A position indicator in indoor switchgear is a lever of 2 mm mild steel sheet, about 0.3 kg, that swings 19° to either side under a shelf and needs a bearing of its own, 200 a year. It turns on a fixed upright pivot 7.9 mm across, with 10.1 mm between the shelf's underside and the pivot's head for the sheet and the bearing together. Round the pivot the lever is 28 mm wide and has an 8.5 mm hole; the bearing belongs on top of the sheet, and the finished lever is painted.

Sheet 2 mm thick would wobble on the pivot and wear, so a turned bush gives the lever a longer bearing. It is welded to the sheet, hence plain S235: free-cutting steel welds badly.

The 8 mm bore runs on the 7.9 mm pivot. As the hole in the sheet is 8.5 mm, only the bush bears on the pivot's side, and the two need not line up exactly for welding. The bore is masked when the lever is painted. So are the bush's upper face, which runs against the shelf, and the sheet's underside for 20 mm across the hole, where the pivot's 18 mm head runs: paint 0.06 to 0.08 mm thick on both would take 0.12 to 0.16 mm of the end play, and the lever could bind.

At 7.9 mm long, the bush and the sheet fill 9.9 of the 10.1 mm, which leaves 0.2 mm of end play. The outside is 22 mm: on a lever 28 mm wide that leaves 3 mm of sheet on each side for the weld, and a broad face against the shelf to limit tilting.

The part in build123d (millimetres):

```python
"""Vane hub."""

from functools import cache
from build123d import *

END_PLAY = 0.2
SHEET = 2
SWITCH_SHELF_Z = 1690
VANE_Z = 1680


def outline(*corners):
    """A polygon of (u, v), or (u, v, radius) where the corner is round."""
    with BuildSketch() as sketch:
        with BuildLine():
            Polyline(*[c[:2] for c in corners], close=True)
        make_face()
        for u, v, radius in (c for c in corners if any(c[2:])):
            fillet(sketch.vertices().sort_by_distance((u, v, 0))[0], radius)
    return sketch.sketch


def turned(*corners, mode=Mode.ADD):
    """A profile of (diameter, z) or (diameter, z, corner radius), revolved about z."""
    revolve(Plane.XZ * outline(*[(c[0] / 2, *c[1:]) for c in corners]), Axis.Z, mode=mode)


def bush(outer, inner, length, edge=0.5):
    """A turned tube, chamfered inside and out."""
    end = [(inner, edge), (inner + 2 * edge, 0), (outer - 2 * edge, 0), (outer, edge)]
    with BuildPart() as piece:
        turned(*end, *[(d, length - z) for d, z in end[::-1]])
    return piece.part


VANE_BORE = 8


@cache
def make_vane_hub():
    return bush(22, VANE_BORE, SWITCH_SHELF_Z - VANE_Z - SHEET - END_PLAY / 2)


result = make_vane_hub()
```
